Please design the outer tube of a tipping cylinder. Heights are from its foot.

- **Inside:** a 78 mm ram, its rim at 441 when closed, slides 275 mm on guides 81.9 across and 14.9 wide.
- **Foot:** a flush plug with a 91.6 × 4 flange, M88×2 thread to 22, and an 83.95 spigot to 40, O-ring at 34.
- **Sides:** two opposite trunnions at 355, with 31.9 spigots ending 47 from the axis. Their welds reach 36 up and down the tube from there. One brings oil through a 12 mm bore.
- **Mouth:** stop ring 85.6 × 6 from 388.9; seal 86 × 8 below 414; bush 81.9 across, 414 to 426.5, with an 82.8 collar from 423.6; snap ring 84.5 × 1.5 below 428; wiper 86 × 4 from 430.

It sees 180 bar, 270 at proof. The trunnions carry 86 kN together, and the stop ring may push up with as much. Outdoor use; 1,500 a year.

The tube must hold pressure, hang by its sides and keep a true mouth. I take drawn S355 tube, 100 outside and 82 bore. Over the seal groove 6.5 mm of wall is left, where 270 bar gives 193 MPa against a yield of 355.

The trunnions are welded into 32 mm seats, 3 mm deep at the middle, which leave 6 mm of wall. The oil inlet is 22 mm, so that a 14.9 mm guide can't shut it. Its edge comes near yield at proof pressure and needs testing.

Welding pulls the mouth out of shape. So the bore is honed afterwards, and the throat, the grooves and a 99 mm band outside are finished true to it. The band and its ramp end 47 below the rim, clear of the welds.

The foot is threaded, with a 92 mm recess for the flange. A 3 mm taper leads the O-ring into its 84 mm seat.

The part in OpenSCAD (millimetres):

```openscad
/* Barrel. */

$fn = 180;

EDGE = 0.5;  // broken edges
FIT = 0.1;  // play of a running or slip fit, across the diameter or the width
BARREL_D = 100;
BARREL_L = 440;
BAND_D = 99;  // band under the mouth; it and the mouth are finished after welding, true to the honed bore
BAND_L = 44;
BAND_RAMP = 3;
RIM_W = 1.5;  // chamfer round the mouth
RIM_H = 3.5;
RODS = [78, 63, 48];  // first stage, second stage, plunger; over the chrome
STROKE = 275;  // of each stage
GAP = 2;  // oil gap between a stage and the bore round it
BORE_D = RODS[0] + 2 * GAP;
THROAT = 2.5;
THROAT_EDGE = 1;
THROAT_L = 16.5;
// grooves in the mouth: [height, depth, width]
WIPER = [4, 6, 4];  // its lip stays 2.5 under the lead-in of the closed stage
SNAP = [3.25, 12, 1.6];  // for the snap ring over the bearing ring
SEAL = [4, 26, 8.3];  // 0.3 longer than the seal
WIRE_T = [3.5, 3, 3];  // one for each of RODS
WIRE_W = 6;
RING_CLEAR = 0.3;
RING_D = [for (i = [0 : len(RODS) - 1]) RODS[i] + 2 * (RING_CLEAR + WIRE_T[i])];
BASE_T = 40;
FLANGE_D = 92;
FLANGE_T = 4;
BASE_D = 88;  // M88 x 2, and where it ends
BASE_PITCH = 2;
BASE_THREAD = 22;
SEAT_D = 84;  // bore that the O-ring seals in, with its lead-in
SEAT_Z = 30;
SEAT_LEAD = 3;
GUIDE_HIGH = 59;
GUIDE_W = 15;
STOP_Z = GUIDE_HIGH + GUIDE_W - FIT + STROKE;  // undersides of the stop rings, over the base
PIN_Z = 355;
SPIGOT_D = 32;  // it stands in a seat in the barrel
SPIGOT_END = 47;
INLET_D = 22;  // through the barrel's wall; wider than the guides that pass it

eps = 0.01;

// Cutter: clears out to a diameter, from z upward.
module groove(d, z, width) {
    translate([0, 0, z])
        cylinder(d = d, h = width);
}

// Cutter: the throat, and the grooves for wiper, snap ring and seal.
module mouth(rod, top) {
    throat = rod / 2 + THROAT;
    rotate_extrude()
        polygon([
            [rod / 2, top - THROAT_L - THROAT],
            [throat, top - THROAT_L],
            [throat, top - THROAT_EDGE],
            [throat + THROAT_EDGE, top],
            [throat + THROAT_EDGE, top + eps],
            [rod / 2, top + eps]
        ]);
    for (g = [WIPER, SNAP, SEAL])
        groove(rod + 2 * g[0], top - g[1] - g[2], g[2]);
}

// Cutter: for the stop ring of a stage, counted as in RODS.
module ring_groove(stage, z) {
    groove(RING_D[stage], z, WIRE_W + FIT);
}

r = BARREL_D / 2;
b = BORE_D / 2;
seat = SEAT_D / 2;
flange = FLANGE_D / 2;
major = BASE_D / 2;
minor = (BASE_D - BASE_PITCH) / 2;
run_out = BASE_THREAD + BASE_PITCH;

module inlet() {
    translate([0, 0, PIN_Z])
        rotate([0, 90, 0])
            cylinder(d = INLET_D, h = BARREL_D);
}

module spigot() {
    translate([SPIGOT_END, 0, PIN_Z])
        rotate([0, 90, 0])
            cylinder(d = SPIGOT_D, h = r);
}

module barrel() {
    difference() {
        rotate_extrude()
            polygon([
                [flange + EDGE, 0],
                [r - EDGE, 0],
                [r, EDGE],
                [r, BARREL_L - BAND_L - BAND_RAMP],
                [BAND_D / 2, BARREL_L - BAND_L],
                [BAND_D / 2, BARREL_L - RIM_H],
                [BAND_D / 2 - RIM_W, BARREL_L],
                [b, BARREL_L],
                [b, BASE_T + SEAT_LEAD],
                [seat, BASE_T],
                [seat, SEAT_Z],
                [minor, SEAT_Z - SEAT_LEAD],
                [minor, run_out],
                [major, run_out],
                [major, FLANGE_T],
                [flange, FLANGE_T],
                [flange, EDGE]
            ]);
        mouth(RODS[0], BARREL_L);
        ring_groove(0, BASE_T + STOP_Z - FIT);
        inlet();
        spigot();
        mirror([1, 0, 0])
            spigot();
    }
}

barrel();
```
